This shaft takes a gearmotor's torque out of a sealed box into pool water, to the pinion that drives one track of a cleaner. From the inner face of its 8 mm ball bearing outward, the bearing fills 0 to 7 mm, two 8 mm lip seals 7 to 19, a plain bush of 8.2 mm bore 28.1 to 36.6, and a pinion 37 to 47, whose 8.05 mm bore has a flat 2.55 mm from the axis; inward, a coupling offers a slot 4.16 mm wide from -3.3 to -7 mm. The shaft goes in from outside with its bearing on, through an 18 mm hole, takes up to 1.1 N m from the coupling in a jam, of which 0.93 N m reach the pinion after friction, with 66 N sideways, and 60,000 are needed a year.

Pool water calls for 316 stainless, turned from bar and ground where bearing and seals run.

The inner end is a head 12 mm across. It passes the 18 mm hole, gives the bearing a shoulder, and carries a tongue 4 mm wide and 3.7 mm long for the coupling's slot. The bearing's seat is 8 mm across with a narrow relief at the shoulder, so the bearing sits square. Beyond it the shaft is 7.95 mm, so the bearing slides freely along it until the last 7 mm.

A flat 2.5 mm from the axis drives the pinion. It starts only at the pinion, well clear of the seals. A groove just past the pinion takes a retaining clip.

The pinion's 66 N act 9.7 mm beyond the bush's middle. That is 0.64 N m, or 13 MPa in bending, which is light for this steel.

The model, in FreeCAD:

```python
"""Drive shaft. A tongue for the coupling and a seat for the 608 bearing.
z runs outward from the tongue's end, so the bearing's inner face is at z = 6.8.
GEAR_X, SHAFT_X and CLIP_X count from the cleaner's middle, where that face is at 106.5."""

import FreeCAD as App
import Part
from FreeCAD import Vector

SIDES = (1, -1)
GEAR_X = 143.5
GEAR_W = 10
SHAFT_D, SHANK_D, SHAFT_FLAT, SHAFT_HEAD_D, SHAFT_X = 8, 7.95, 2.5, 12, (99.7, 106.5, 156.5)
CLIP_X, CLIP_GROOVE = GEAR_X + GEAR_W + 0.2, (5, 0.8)  # the groove takes an E-clip DIN 6799 5
TONGUE = (4, 3.7)
BEARING_W = 7


def spun(points):
    """A ring or a body turned about z from its half section (r, z)."""
    outline = [Vector(r, 0, z) for r, z in points]
    face = Part.Face(Part.makePolygon(outline + outline[:1]))
    return face.revolve(Vector(0, 0, 0), Vector(0, 0, 1), 360)


def rod(d, z0, z1):
    return Part.makeCylinder(d / 2, z1 - z0, Vector(0, 0, z0))


def block(x0, x1, y0, y1, z0, z1):
    return Part.makeBox(abs(x1 - x0), abs(y1 - y0), abs(z1 - z0), Vector(min(x0, x1), min(y0, y1), min(z0, z1)))


SHAFT_L, SHAFT_HEAD_L = SHAFT_X[2] - SHAFT_X[0], SHAFT_X[1] - SHAFT_X[0]
SHAFT_SEAT_END = SHAFT_HEAD_L + BEARING_W
SHAFT_RELIEF = (7.6, 1.3)

r, seat, head, (neck, wide) = SHANK_D / 2, SHAFT_D / 2, SHAFT_HEAD_D / 2, SHAFT_RELIEF
shaft = spun([
    (0, 0),
    (head, 0),
    (head, SHAFT_HEAD_L),
    (neck / 2, SHAFT_HEAD_L),
    (neck / 2, SHAFT_HEAD_L + wide),
    (seat, SHAFT_HEAD_L + wide),
    (seat, SHAFT_SEAT_END),
    (r, SHAFT_SEAT_END + 0.3),
    (r, SHAFT_L - 1),
    (r - 0.4, SHAFT_L),
    (0, SHAFT_L),
])
for way in SIDES:
    shaft = shaft.cut(block(way * TONGUE[0] / 2, way * 8, -8, 8, 0, TONGUE[1]))
shaft = shaft.cut(block(-5, 5, SHAFT_FLAT, 5, GEAR_X - SHAFT_X[0], SHAFT_L))
clip = rod(SHAFT_D + 1, 0, CLIP_GROOVE[1]).cut(rod(CLIP_GROOVE[0], -1, 2))
shaft = shaft.cut(clip.translated(Vector(0, 0, CLIP_X - SHAFT_X[0])))

result = shaft
Part.show(result)
```
